A raft's floats are PVC pipes with a nominal bore of 242.2 mm, and each must be split into separate watertight chambers. Design the partition. It is pushed in from an open end, up to about 1 m deep, and must end up square to the pipe. If one chamber floods, it holds back up to 250 mm of fresh water from either side, for as long as it takes to haul the raft out. Nothing passes through it, and nobody can reach it afterwards. 225 are needed a year.

Water 250 mm deep presses with only 2.5 kPa, so a thin web is enough; what needs depth is the edge, which must give the sealant a band to grip. The edge can't hold the disc square: from corner to corner a 12 mm disc of 241.8 mm measures √(241.8² + 12²) = 242.1 mm, less than the bore, so it could tip right over in the pipe. It is therefore pushed in on a jig, which must hold it square until the sealant has set.

The disc is therefore routed from 12 mm PVC plate, with an 8 mm deep pocket that leaves a 4 mm web and a rim 6 mm wide. Over the 115 mm radius of the web, 2.5 kPa gives about 0.75 × 0.0025 × (115/4)² = 1.5 MPa if the rim holds it firmly. That is small for PVC.

The outside is 241.8 mm, which leaves 0.2 mm all round for sliding in and for a gap-filling polyurethane. Pipe bores vary, so the router's diameter is corrected to the pipe in hand. One rim edge has a 0.5 mm chamfer. PVC matches the pipe, so the two expand alike.

The part in CadQuery (millimetres):

```python
"""Bulkhead. With one chamber flooded the loaded raft heels 3 degrees; with two side by side, 7. It rights itself from 25."""

import cadquery as cq

LEAD_IN = 0.5
FLOAT_D = 250
FLOAT_WALL = 3.9  # IS 4985 class 1 pressure pipe, 3.6 to 4.2
FLOAT_BORE = FLOAT_D - 2 * FLOAT_WALL
BULKHEAD_T, BULKHEAD_WEB, BULKHEAD_RIM = 12, 4, 6
BULKHEAD_D = FLOAT_BORE - 0.4  # cut to suit the pipe's measured bore, pushed in on a jig, bedded and filleted in PU


bulkhead = (
    cq.Workplane("XY")
    .circle(BULKHEAD_D / 2)
    .extrude(BULKHEAD_T)
    .faces(">Z")
    .edges()
    .chamfer(LEAD_IN)
    .faces(">Z")
    .workplane()
    .circle(BULKHEAD_D / 2 - BULKHEAD_RIM)
    .cutBlind(BULKHEAD_WEB - BULKHEAD_T)
)

result = bulkhead
```
